- Job: fixed foot of a desktop robot arm. It carries the waist servo and the turning arm, and houses the electronics.
- Datum: waist axis at x = y = 0, bench at z = 0.
- Bench: four 4 mm screws from below, on a 70 mm circle at 45 degrees.
- Waist servo: shaft up on the axis, flange underside at z = 46.5. Case 40.7 x 19.9, centred at y = −10.15, long side along y. Flange holes 49 x 10, for 2.9 tapping screws. Its lead leaves the case's +y end at z = 23.5, in a sleeve 5 wide, 4 high and 2 proud, and the servo slides in from +x.
- Turntable: slides at z = 64 on pads between radii 48 and 51, pressing with some 25 N on one side.
- Control board: underside at z = 14, 2.2 tapping screws at (−36, 20), (−38, −22), (−15, −41). Six plugs near x = −38 are fitted last.
- Leads: five come down from the turning arm, and a 2.5 mm cable tie holds them inside the wall at z = 47.
- Cover: closes the opening over the plugs, with a 2.2 tapping screw at each end, at z = 38.
- Back (+y): socket with M8 bush at z = 16, switch cut-out 13 x 19.4 at z = 38, USB plug at x = −22.5, z = 21.6.
- Room: 135 mm circle.
- Indoors, to 35 °C. 300 a year.

The turntable needs a round rim, and the electronics need a hollow, so the base is a drum 104 mm across and 64 high with a 121 mm foot. At 300 a year it is printed in PLA, floor down, so walls and pillars grow straight up. Two places start in the air and need support: the curved wall over the side opening, some 58 mm long, and the 6 mm ledge over the lead's notch in one pillar.

- The wall is 2.4 mm, and its top edge is the pads' track.
- Two pillars, 11 mm thick and 41.2 apart, take the servo's flange at z = 46.5. Their 2.3 mm pilots are 8 deep.
- The bench screws bite in 3.2 mm pilots, 10 deep, inside closed bosses. Their 1.5 mm roofs won't stop a long screw, so it may be at most 10 mm longer than the bench board is thick, or its point can come up under the control board.
- Socket and switch need a flat seat, so the back is cut to a 2 mm panel at y = 50.
- An opening of 65 degrees by 36 mm faces the plugs. It stops 8 mm below the rim, which stays whole. Behind each end stands a post for the cover's screw.

The model, in FreeCAD:

```python
"""Base."""

import FreeCAD as App
import Part
from FreeCAD import Vector
from math import sqrt

FIT = 0.25
EDGE = 0.5
SMALL_PILOT = 1.7
BIG = dict(  # standard servo: holes on 49 x 10
    length=40.7, width=19.9, mid=10.15, holes=(49, 10, 2, 2), pilot=2.3, bite=8, bottom=-45, under=-18)
DRUM_D, DRUM_H, WALL, RIM_D, RIM_H, RIM_BLEND = 104, 64, 2.4, 121, 5, 2
PAD = (3, 12, 0.5)
HATCH_ANGLE, HATCH_ARC, HATCH_Z, HATCH_H = 168, 65, 38, 36  # hatch in the drum's side, over the servo plugs
HATCH_SINK = 0.4
JAMB_ANGLE, JAMB_R, JAMB_W, JAMB_H = 28, 43, 10, 60  # a post behind each end of the hatch
TIE_R, TIE_Z, TIE_D, TIE_W, TIE_T = 41.5, 47, 9, 2.5, 1  # cable tie that holds the moving leads to a post
BENCH_PCD, BENCH_PILOT, BENCH_BOSS = 70, 3.2, (5, 11.5)  # for the user's four 4 mm screws, up through a bench board
PILLAR_T, PILLAR_NOTCH = 11, (6.5, 7)  # waist servo's pillars
PANEL_Y, PANEL_T, PANEL_TOP = 50, 2, 52  # flat at the back for socket and switch
JACK_Z, JACK_HOLE = 16, 8.4  # 5.5 x 2.1 barrel socket with an M8 bush
SWITCH_Z, SWITCH_CUT = 38, (13, 19.4)  # cut-out for a 21 x 15 rocker switch
USB_X, USB_RISE, USB_CUT = -22.5, 6, (13, 11)  # passes a USB mini-B plug
BOARD_Z = 14
BOARD_T = 1.6
BOARD_HOLES = [(-36, 20), (-38, -22), (-15, -41)]
LEAD_RISE = 4
TABLE_Z = DRUM_H + PAD[2]
INSIDE_R = DRUM_D / 2 - WALL
BOARD_TOP = BOARD_Z + BOARD_T
JAMBS = [HATCH_ANGLE + side * JAMB_ANGLE for side in (-1, 1)]
X, Y, Z = Vector(1, 0, 0), Vector(0, 1, 0), Vector(0, 0, 1)


def turned(body, angle):
    """The body, turned about the drum's axis."""
    return body.rotated(Vector(0, 0, 0), Z, angle)


def rounded(box, direction, radius):
    """The box, with its edges along the direction rounded."""
    edges = [e for e in box.Edges if abs(e.Curve.Direction.dot(direction)) > 0.9]
    return box.makeFillet(radius, edges)


base = Part.makeCylinder(RIM_D / 2, RIM_H)
base = base.makeFillet(2, [e for e in base.Edges if e.BoundBox.ZMin > RIM_H - 0.1])
base = base.makeChamfer(EDGE, [e for e in base.Edges if e.BoundBox.ZMax < 0.1])
base = base.fuse(Part.makeCylinder(DRUM_D / 2, DRUM_H - RIM_H, Vector(0, 0, RIM_H)))
reach = DRUM_D / 2 + 1
base = base.makeFillet(RIM_BLEND, [
    e for e in base.Edges
    if e.BoundBox.ZMin > RIM_H - 1 and e.BoundBox.ZMax < RIM_H + 1 and e.BoundBox.XMax < reach
])

flat_y = PANEL_Y - PANEL_T
flat_x = sqrt(INSIDE_R**2 - flat_y**2)
left, right = Vector(-flat_x, flat_y, WALL), Vector(flat_x, flat_y, WALL)
inside = Part.Wire([
    Part.Arc(left, Vector(0, -INSIDE_R, WALL), right).toShape(),
    Part.LineSegment(right, left).toShape(),
])
base = base.cut(Part.Face(inside).extrude(Z * DRUM_H))

# Switch panel
panel = Part.makePolygon([
    Vector(-DRUM_D / 4, y, z)
    for y, z in [
        (PANEL_Y, RIM_H), (PANEL_Y + 5, RIM_H), (PANEL_Y + 5, PANEL_TOP + 6), (PANEL_Y, PANEL_TOP), (PANEL_Y, RIM_H)
    ]
])
base = base.cut(Part.Face(panel).extrude(X * (DRUM_D / 2)))
jack = Part.makeCylinder(JACK_HOLE / 2, DRUM_D / 4, Vector(0, DRUM_D / 4, JACK_Z), Y)
switch = Part.makeBox(
    SWITCH_CUT[0], DRUM_D / 4, SWITCH_CUT[1],
    Vector(-SWITCH_CUT[0] / 2, DRUM_D / 4, SWITCH_Z - SWITCH_CUT[1] / 2),
)
usb = Part.makeBox(
    USB_CUT[0], DRUM_D / 4, USB_CUT[1],
    Vector(USB_X - USB_CUT[0] / 2, DRUM_D / 4, BOARD_TOP + USB_RISE - USB_CUT[1] / 2),
)
base = base.cut(jack).cut(switch).cut(rounded(usb, Y, 2))

# Hatch, its posts, and the tunnel for the cable tie
post = Part.makeBox(INSIDE_R + 1 - JAMB_R, JAMB_W, JAMB_H, Vector(JAMB_R, -JAMB_W / 2, 0))
for jamb in JAMBS:
    base = base.fuse(turned(post, jamb))
hatch = Part.makeCylinder(
    INSIDE_R + 2 * WALL, HATCH_H, Vector(0, 0, HATCH_Z - HATCH_H / 2), Z, HATCH_ARC
).cut(Part.makeCylinder(INSIDE_R, DRUM_H))
base = base.cut(turned(hatch, HATCH_ANGLE - HATCH_ARC / 2))
hatch_screw = Part.makeCylinder(
    SMALL_PILOT / 2, DRUM_D / 2 - JAMB_R, Vector(JAMB_R - HATCH_SINK, 0, HATCH_Z), X
)
for jamb in JAMBS:
    base = base.cut(turned(hatch_screw, jamb))
tie_h = TIE_W + 2 * EDGE
tie_start = Vector(TIE_R, 0, TIE_Z - tie_h / 2)
tie = Part.makeCylinder(TIE_D / 2 + TIE_T + EDGE, tie_h, tie_start).cut(
    Part.makeCylinder(TIE_D / 2, tie_h, tie_start)
)
base = base.cut(turned(tie, JAMBS[0]))

# Servo pillars, board bosses and bench bosses
pillar_y = (BIG["length"] + 2 * FIT + PILLAR_T) / 2
pillar_top = TABLE_Z + BIG["under"]
for y in (-BIG["mid"] - pillar_y, -BIG["mid"] + pillar_y):
    pillar = Part.makeBox(
        BIG["width"], PILLAR_T, pillar_top, Vector(-BIG["width"] / 2, y - PILLAR_T / 2, 0)
    )
    base = base.fuse(rounded(pillar, Z, 1.5))
for x in (-BIG["holes"][1] / 2, BIG["holes"][1] / 2):
    for y in (-BIG["holes"][0] / 2, BIG["holes"][0] / 2):
        base = base.cut(Part.makeCylinder(
            BIG["pilot"] / 2, BIG["bite"], Vector(x, y - BIG["mid"], pillar_top - BIG["bite"])
        ))
base = base.cut(Part.makeBox(  # the lead's sleeve slides in from the side
    BIG["width"], *PILLAR_NOTCH,
    Vector(
        -BIG["width"] / 2,
        BIG["length"] / 2 - BIG["mid"],
        TABLE_Z + BIG["bottom"] + LEAD_RISE - PILLAR_NOTCH[1] / 2,
    ),
))
for x, y in BOARD_HOLES:
    base = base.fuse(Part.makeCylinder(3.5, BOARD_Z, Vector(x, y, 0)))
    base = base.cut(Part.makeCylinder(SMALL_PILOT / 2, 6, Vector(x, y, BOARD_Z - 6)))
bench_boss = Part.makeCylinder(*BENCH_BOSS, Vector(BENCH_PCD / 2, 0, 0))
bench_pilot = Part.makeCylinder(BENCH_PILOT / 2, BENCH_BOSS[1] - 1.5, Vector(BENCH_PCD / 2, 0, 0))
for angle in (45, 135, 225, 315):
    base = base.fuse(turned(bench_boss, angle)).cut(turned(bench_pilot, angle))

result = base.removeSplitter()
Part.show(result)
```
